A pivoted carrier swings a breaker pole's moving contact open and shut.

- Datum: pivot axis and pole mid-plane, closed; x up, y forward, z right, mm. The axes turn with the carrier.
- Pivot: fixed 2 mm pin. It opens 27° onto a case rest at x -3.8, y 7.2 to 9.2.
- Moving contact: on the same pin, z ±1. Open, it rests at (9, -2.8); closed, it yields 8°. Its 4.4 mm spring presses at (8.1, 7) with 12 to 25 N.
- Latch: z 2.4 to 4.4, resting at (9, -2.8).
- Pawl: z 2.4 to 5, on a 2 x 10 mm pin at (1.3, 10.3).
- Link: 1.6 mm wire ending at (1.5, 7.5), z 0.5. It runs back 8° about the pivot, then pulls the carrier open. Welded contacts must hold it, and the toggle, short of off.
- Opening spring: 9 N at (7.3, -6.5), z -5.2.
- Case wall: z -7.6. Its boss round the pivot pin reaches z -6.5.
- 200,000 a year.

Two springs, a link, a pawl, a latch and a contact all meet here in different planes. One moulding in PA6-GF30 V0 keeps their positions together and insulates the link from the contact.

The body is a 2 mm slab to the left of the contact, with 1.4 mm between them. Its pivot hub is 5.3 mm long to resist tilting.

The link's end lies on a curved track that ends in a hook after 8° of free travel. Without the hook, the toggle could reach off while the contacts were still welded. Its strength in that case is to be tested.

The pawl's pin is pressed 5.9 mm into a blind 1.98 mm hole, whose floor sets its depth.

A 2.6 mm peg stops both contact and latch. In the open position it carries 12 x 8.1 / 9 = 10.8 N, 2.4 mm from the slab. That is 10.8 x 2.4 / 1.73 mm³ = 15 MPa. Welded contacts load it far more. The link then pulls on the hook 5.8 mm from the pivot, and each 100 N adds 100 x 5.8 / 9 = 64 N to the peg, or 64 x 2.4 / 1.73 = 89 MPa. The test with welded contacts must cover the peg as well as the hook.

The part in FreeCAD (millimetres):

```python
"""Carrier. Its track ends in a hook, so the link pulls it open, and a welded contact keeps the toggle from off."""

import FreeCAD as App
import Part
from FreeCAD import Vector
from math import acos, atan2, cos, degrees, hypot, radians, sin, tan

DRAFT = 0.75  # of moulded walls


def turned(point, angle, about=(0, 0)):
    """A point of a piece that is turned by angle and has its origin at about."""
    c, s = cos(radians(angle)), sin(radians(angle))
    return about[0] + c * point[0] - s * point[1], about[1] + s * point[0] + c * point[1]


def bearing(a, b):
    return degrees(atan2(b[1] - a[1], b[0] - a[0]))


def span(a, b):
    return hypot(b[0] - a[0], b[1] - a[1])


POLE = 17.8
POLE_SKIN = 1.3
ROOM = POLE / 2 - POLE_SKIN
TOGGLE = (-9, 63)
OFF, ON, PAST_CENTRE = 36, -42, 14  # toggle angles; at OFF the carrier lands on its stop, but it is drawn closed
PIVOT, PIVOT_D, CRANK, LINK_D, LINK_Z, LINK_LEGS = (5, 50.5), 2, 4.3, 1.6, 6.5, (9.5, 6)
EYE, LOST = (1.5, 7.5), 8  # the link's end lies here on the carrier's track, and LOST degrees further back it pulls on the hook
PAWL = (1.3, 10.3)
PAWL_PIN = (-5.7, 4.3)
EYE_ON, EYE_R = turned(EYE, 0, PIVOT), hypot(*EYE)
CRANK_ANGLE = bearing(TOGGLE, EYE_ON) - PAST_CENTRE - ON  # on the toggle
LINK = span(turned((CRANK, 0), CRANK_ANGLE + ON, TOGGLE), EYE_ON)
CRANK_OFF = turned((CRANK, 0), CRANK_ANGLE + OFF, TOGGLE)
REACH = span(PIVOT, CRANK_OFF)
OPEN = bearing(PIVOT, CRANK_OFF) - degrees(acos((EYE_R**2 + REACH**2 - LINK**2) / (2 * EYE_R * REACH))) - bearing((0, 0), EYE)
LAYER, SLAB, HUB_R, HUB_END = 2.4, 2, 2.2, 6.4  # carrier and latch lie LAYER to each side of the middle
PLAY = 0.15  # of a pin in a moulded eye
PEG, PEG_R = (9, -4.1), 1.3
CARRIER_EDGE = -3.8
SPRING_P, SPRING_Q = 8.1, 0
ARM_T = 2
CONTACT_SPRING = (0.7, 4.4, 4, 8, 7)
OPENING_TOP, OPENING_Z = (14.5, 48), -5.2


def rect(x0, x1, y0, y1):
    return [(x0, y0), (x1, y0), (x1, y1), (x0, y1)]


def inset(points, d):
    """The corners of a counterclockwise outline with each side moved in by d."""
    corners = []
    for a, p, b in zip(points[-1:] + points[:-1], points, points[1:] + points[:1]):
        u = Vector(p[0] - a[0], p[1] - a[1], 0).normalize()
        v = Vector(b[0] - p[0], b[1] - p[1], 0).normalize()
        k = d / (1 + u.dot(v))
        corners.append((p[0] - k * (u.y + v.y), p[1] + k * (u.x + v.x)))
    return corners


def polygon(points, z):
    return Part.makePolygon([Vector(p[0], p[1], z) for p in points + points[:1]])


def prism(points, start, end, taper=DRAFT):
    """An outline extruded from z = start to end, and drafted toward end."""
    if not taper:
        return Part.Face(polygon(points, start)).extrude(Vector(0, 0, end - start))
    top = inset(points, abs(end - start) * tan(radians(taper)))
    return Part.makeLoft([polygon(points, start), polygon(top, end)], True, True)


def post(at, r, start, end, taper=DRAFT):
    """A drafted round with radius r at start."""
    height = abs(end - start)
    return Part.makeCone(r, r - height * tan(radians(taper)), height, Vector(at[0], at[1], start), Vector(0, 0, 1 if end > start else -1))


def slot(z, grow):
    """The outline at height z of the link's way along the track, wider by grow on each side."""
    end, half = bearing((0, 0), EYE) + LOST, LINK_D / 2 + grow

    def at(r, angle, ahead=0):
        return Vector(*turned((r, ahead), angle), z)

    inner, outer = EYE_R - half, EYE_R + half
    return Part.Wire([
        Part.Arc(at(inner, 0), at(inner, end / 2), at(inner, end)).toShape(),
        Part.Arc(at(inner, end), at(EYE_R, end, half), at(outer, end)).toShape(),
        Part.Arc(at(outer, end), at(outer, end / 2), at(outer, 0)).toShape(),
        Part.LineSegment(at(outer, 0), at(inner, 0)).toShape(),
    ])


shelf, rim = SPRING_Q + CONTACT_SPRING[4], SPRING_P + CONTACT_SPRING[1] / 2 + 0.1
seat = turned((OPENING_TOP[0] - PIVOT[0], OPENING_TOP[1] - PIVOT[1]), -OPEN)
back = [(rim + 1, shelf - 1.5), (rim + 1, shelf + 0.8), (SPRING_P, shelf + 2.4)]

track_top = LAYER - 0.1
track = prism(rect(-2.4, 4.9, 4.4, 2 * EYE_R), -LAYER, track_top)
track = track.common(post((0, 0), EYE_R + 0.6, -LAYER, track_top))
way = Part.makeLoft([slot(-LAYER, 0), slot(track_top, (track_top + LAYER) * tan(radians(DRAFT)))], True, True)
track = track.cut(way)

rounded = [(PAWL[0] - 1, PAWL[1] + 3.2), (CARRIER_EDGE, -3.2)]
carrier = prism([rounded[0], (CARRIER_EDGE, 9.2), rounded[1], (3.2, -3.2), turned((-2.2, 0), -OPEN, seat), turned((2.2, 0), -OPEN, seat),
                 (rim + 1, -5), *back], -LAYER, -LAYER - SLAB, 0)
carrier = carrier.makeFillet(2.5, [e for e in carrier.Edges if any(span(e.CenterOfMass, p) < 0.01 for p in rounded)])

parts = [
    track,
    prism([(SPRING_P - 1.7, shelf), (rim, shelf), (rim, shelf - 1.5), *back], -LAYER, LAYER - 0.6),  # seat of the contact spring
    post(PAWL, HUB_R, -LAYER, LINK_Z - LINK_LEGS[1] - 0.3),
    post((0, 0), HUB_R, -LAYER, -ARM_T / 2 - 0.1),
]
parts += [post(at, HUB_R, -LAYER - SLAB, -HUB_END) for at in ((0, 0), PAWL)]
parts.append(post(PEG, PEG_R, -LAYER, LAYER + SLAB))  # the moving contact and the latch rest on it
for part, low in (rect(-2.2, 2.2, 0, 2), -ROOM + 0.3), (rect(-0.8, 0.8, -1.4, 1), OPENING_Z - 0.8):  # seat and spigot of the opening spring
    parts.append(prism([turned(p, -OPEN, seat) for p in part], -LAYER - SLAB, low, 0))
carrier = carrier.multiFuse(parts).removeSplitter()

carrier = carrier.cut(Part.makeCylinder((PIVOT_D + PLAY) / 2, POLE, Vector(0, 0, -POLE / 2)))
carrier = carrier.cut(Part.makeCylinder((PIVOT_D - 0.02) / 2, POLE, Vector(*PAWL, PAWL_PIN[0])))  # the pawl's pin is pressed in

result = carrier.removeSplitter()
Part.show(result)
```
